- Holds two batteries, 47 kg together, on the flat floor of a plastic tank in a scrubber.
- Datum: main axle, centreline and bay floor. The pack is 260 mm wide and runs from 265 mm ahead of the axle to 71 behind.
- Four end stops are welded on: 76 mm wide, centred 68 mm off the centreline, with feet reaching 24 mm beyond the pack.
- Two fixed M8 bolts: 104 mm each side, 126 behind. Strut feet stand there on the tray, 111 to 182 behind.
- Strap bolts, M8, into the tank on the centreline: 289 ahead and 95 behind. Shrinkage moves them up to 5.7 and 1.9 mm fore and aft.
- A tank stay is screwed (M6) to the right side, 134 mm out, 110 behind and 26 up: 950 N.
- Room: 280 mm wide, to 310 ahead.
- Acid traces, water. 4,000 a year.

The tank's floor supports the tray nearly everywhere, so it needs no depth of its own: 1.52 mm mild steel, laser-cut, bent and powder-coated.

The two sides are bent up 40 mm. They leave 265 mm between them for the 260 mm pack, and the right one has the stay's hole. The channel runs back to 187 mm behind the axle, under the whole of the strut feet. Ahead of the pack the floor goes on as a flat tongue, 224 mm wide, which carries the front stops and the strap's bolt.

Two round 9 mm holes at the fixed bolts locate the tray. The strap's bolts get fore-and-aft slots, because the tank's threads wander; the front slot is open at the edge.

The stay pushes down about 6 mm outside the thin side wall and bends it: 950 N x 6 mm = 5.7 N m. On the wall alone, a welded nut would spread that load only over some 57 mm by the time it reaches the bend. That would be about 260 MPa there, and more beside the nut, where mild steel yields at 235. So a 3 mm steel angle is welded into the corner behind the hole, with the nut on it: 60 mm long, 36 high, and with a foot of 12 that ends 2.5 mm short of the strut's. Even if the angle takes the whole load, 8.2 mm from its own middle, that is 7.8 N m over some 48 mm at its bend, or about 110 MPa. It is welded all round, except where it faces the strut's foot. The stay's screw has 11 mm of thread, and wall, angle and nut take 9.5. Beside the nut the stress is higher, so this corner is still to be tested at 950 N.

The part in build123d (millimetres):

```python
"""Battery tray. The tie bolts hold it fore and aft, and the strap's anchors hold it down.

The main axle lies at y = 0, -y is ahead and +x is the operator's left; z = 0 is the ground, 205 below the bay's floor.
"""

import math
from build123d import *

BAY_Z = 205
UP = (0, 0, 1)
SIDES = (1, -1)
CUT = Mode.SUBTRACT
POST_Y = 250
TIE_BOLTS = [(s * 104, 126) for s in SIDES]  # the fixed bolts, which come up through the tank to the strut feet
TONGUE_BOLTS = [(s * x, POST_Y + y) for x, y in ((38, 31), (34, -25)) for s in SIDES]
TANK_DATUM, TANK_SCATTER = (0, TONGUE_BOLTS[0][1]), 0.01  # the rear bolts locate the tank; slots at the others take up the scatter of its shrinkage
BATTERY, BATTERY_Y = (260, 168, 211), (-181, -13)  # BCI group 24; they stand forward to load the brush
TRAY_T, TRAY_HALF, TRAY_REAR = 1.52, 134, 187  # the tray takes batteries to 264 x 170
PACK_ENDS = [y - s * BATTERY[1] / 2 for y, s in zip(BATTERY_Y, SIDES)]
ANCHOR_BOLT = 24
ANCHOR_EAR = 10
STRAP_BOLTS = [y - s * ANCHOR_BOLT for y, s in zip(PACK_ENDS, SIDES)]
STOP_X = 68
STOP_W = 76
STAY_FOOT = (110, 231)
ANGLE_T, ANGLE_L, ANGLE_H, ANGLE_FOOT = 3, 60, 36, 12  # welded in behind the stay's hole, and carries its nut; the foot ends 2.5 short of the strut's
BATTERY_Z = BAY_Z + TRAY_T


def unit(v):
    return v / v.length


def facing(ring):
    """The normal of a closed polygon, by the right-hand rule."""
    return unit(sum((a.cross(b) for a, b in zip(ring, ring[1:] + ring[:1])), Vector()))


def inset(ring, by):
    """A flat polygon with all its sides moved inward."""
    ring = [Vector(p) for p in ring]
    up = facing(ring)
    sides = [up.cross(unit(b - a)) for a, b in zip(ring[-1:] + ring, ring + ring[:1])]
    return [p + (a + b) * (by / (1 + a.dot(b))) for p, a, b in zip(ring, sides, sides[1:])]


def oblong(x0, x1, y0, y1, grow=0):
    return [(x0 - grow, y0 - grow), (x1 + grow, y0 - grow), (x1 + grow, y1 + grow), (x0 - grow, y1 + grow)]


def outline(points, r=0, shrink=0, z=0):
    """A polygon with rounded corners, moved inward by shrink; a third number at a point is its own radius."""
    corners = [p + Vector(0, 0, z) for p in inset([p[:2] for p in points], shrink)]
    up, arcs = facing(corners), []
    for k, p in enumerate(corners):
        a, b = unit(corners[k - 1] - p), unit(corners[(k + 1) % len(corners)] - p)
        radius, half = points[k][2] if len(points[k]) > 2 else r, math.acos(a.dot(b)) / 2
        radius = radius and max(radius - math.copysign(1, b.cross(a).dot(up)) * shrink, 0.5)
        reach = radius / math.tan(half)
        arcs.append((p + a * reach, p + unit(a + b) * (radius / math.sin(half) - radius), p + b * reach) if radius else (p,))
    edges = []
    for arc, following in zip(arcs, arcs[1:] + arcs[:1]):
        edges += [Edge.make_three_point_arc(*arc)] if len(arc) > 1 else []
        edges += [Edge.make_line(arc[-1], following[0])] if (arc[-1] - following[0]).length > 1e-5 else []
    return Wire(edges)


def prism(points, z0, z1, r=0, draft=0, shrink=0, at=Plane.XY):
    """An outline drawn from z0 to z1, narrowing on its way by the draft angle."""
    start = outline(points, r, shrink, z0)
    if not draft:
        return at * Solid.extrude(Face(start), (0, 0, z1 - z0))
    return at * Solid.make_loft([start, outline(points, r, shrink + abs(z1 - z0) * math.tan(math.radians(draft)), z1)], True)


def block(x0, x1, y0, y1, z0, z1, r=0, draft=0, at=Plane.XY):
    return prism(oblong(min(x0, x1), max(x0, x1), min(y0, y1), max(y0, y1)), z0, z1, r, draft, at=at)


def turned(profile, r=0, angle=360):
    """A profile of (radius, z) revolved about z."""
    return Solid.revolve(Plane.XZ * Face(outline(profile, r)), angle, Axis.Z)


def rod(d, z0, z1, x=0, y=0, draft=0, at=Plane.XY):
    end = d / 2 - abs(z1 - z0) * math.tan(math.radians(draft))
    return at * (Pos(x, y) * turned([(0, z0), (d / 2, z0), (end, z1), (0, z1)]))


def sheet_section(line, t):
    """The section of a sheet that lies to the right of a line, bent with an inside radius of one thickness."""
    points = [Vector(p) for p in line]
    ways = [unit(b - a) for a, b in zip(points, points[1:])]
    near, far = [], []
    for p, a, b in zip(points, ways[:1] + ways, ways + ways[-1:]):
        q, turn = p + (a + b).cross(Vector(UP)) * (t / (1 + a.dot(b))), a.cross(b).Z
        radii = (0, 0) if abs(turn) < 1e-6 else (t, 2 * t) if turn > 0 else (2 * t, t)
        near.append((p.X, p.Y, radii[0]))
        far.append((q.X, q.Y, radii[1]))
    return near + far[::-1]


def across(d, x0, x1, y=0, z=0):
    """A round bar along x."""
    return rod(d, x0, x1, y, z, at=Plane.YZ)


def tank_slot(at, z0, z1, datum=TANK_DATUM, plane=Plane.XY):
    """A slot for an M8 bolt into the tank: it points at the datum, and is the longer the farther it lies from it."""
    way = Vector(at) - Vector(datum)
    half = 4.5 + round(TANK_SCATTER * way.length, 1)
    return plane * (Pos(*at) * Rot(0, 0, math.degrees(math.atan2(way.Y, way.X))) * block(-half, half, -4.5, 4.5, z0, z1, 4.5))


half, front, nose = TRAY_HALF, PACK_ENDS[0], STOP_X + STOP_W / 2 + 6
wall = TRAY_T - TRAY_HALF  # the inside of the right wall
with BuildPart() as tray:
    add(prism(sheet_section([(half, BAY_Z + 40), (half, BAY_Z), (-half, BAY_Z), (-half, BAY_Z + 40)], TRAY_T), -TRAY_REAR, -front, at=Plane.XZ))
    add(block(-nose, nose, STRAP_BOLTS[0] - ANCHOR_EAR + 1, 0, BAY_Z, BATTERY_Z, 6))
    add(prism(sheet_section([(wall + ANGLE_FOOT, BATTERY_Z), (wall, BATTERY_Z), (wall, BATTERY_Z + ANGLE_H)], ANGLE_T),
              -STAY_FOOT[0] - ANGLE_L / 2, -STAY_FOOT[0] + ANGLE_L / 2, at=Plane.XZ))
    add([across(6.3, -140, -120, *STAY_FOOT), *(tank_slot((0, y), BAY_Z, BATTERY_Z) for y in STRAP_BOLTS),
         block(-4.5, 4.5, STRAP_BOLTS[0] - ANCHOR_EAR, STRAP_BOLTS[0], BAY_Z, BATTERY_Z)], mode=CUT)
    with Locations(*((*at, BATTERY_Z) for at in TIE_BOLTS)):
        Hole(4.5)

result = tray.part
```
